A battery pack lies loose in a belt-worn box and must not rattle while the wearer walks and squats. It also swells a little with age, and staff lift it out to change it, so nothing may stick to it.

The pack measures 104 × 57 × 28 mm, with 3 mm corners, and weighs 340 g. It stands on the floor of a tray, centred between ribs 10 mm high. When worn, the tray is upright, with one long side of the pack down, and a foam pad in the box's cover presses the pack against the floor. The ribs' inner faces are 107 mm apart lengthwise and 60 mm across. Measured from the pack's centre lines, the ribs at each end cover 12 to 22 mm to either side, and those along the sides 10 to 26 mm.

Design what fills the space between pack and ribs. We build 200 boxes a year.

There is 1.5 mm between pack and ribs all round. Foam 2 mm thick is squeezed by a quarter there: enough to hold the pack still, with some give left for swelling.

One strip goes round all four sides, so there is a single piece to cut and place. It is 9 mm wide and stays 1 mm below the top of the ribs, where the pack's edge could otherwise catch it on the way in. At the corners it follows the pack's own rounding.

The strip is laser-cut, about 310 mm long. Its ends stop 5 mm to either side of the middle of one short end. That gap lies between two ribs, and each end runs only 7 mm past the rib that holds it.

Closed-cell foam with adhesive on one face sticks to the ribs only, and the pack lifts out clean.

The part in CadQuery (millimetres):

```python
"""Pack liner. X points up from the tray's floor, Y along the pack and Z across it. The origin is on the pack's centre lines, 4.5 above the floor."""

import cadquery as cq

PACK = (104, 57, 28)
PACK_ROOM = 1.5
PACK_LINER = (9, 2)


def pack_liner():
    """Round the inside of the ribs, from the middle of one end."""
    width, thickness = PACK_LINER
    x, y, r = PACK[0] / 2 - 3, PACK[1] / 2 - 3, 3 + PACK_ROOM - thickness / 2
    corners = cq.Workplane("YZ").rect(2 * x, 2 * y)
    outside = corners.offset2D(r + thickness / 2).extrude(width / 2, both=True)
    inside = (
        cq.Workplane("YZ")
        .rect(2 * x, 2 * y)
        .offset2D(r - thickness / 2)
        .extrude(width, both=True)
    )
    gap = cq.Workplane("XY").box(2 * width, 2 * thickness, 10).translate((0, x + r, 0))
    return outside.cut(inside).cut(gap)


result = pack_liner()
```
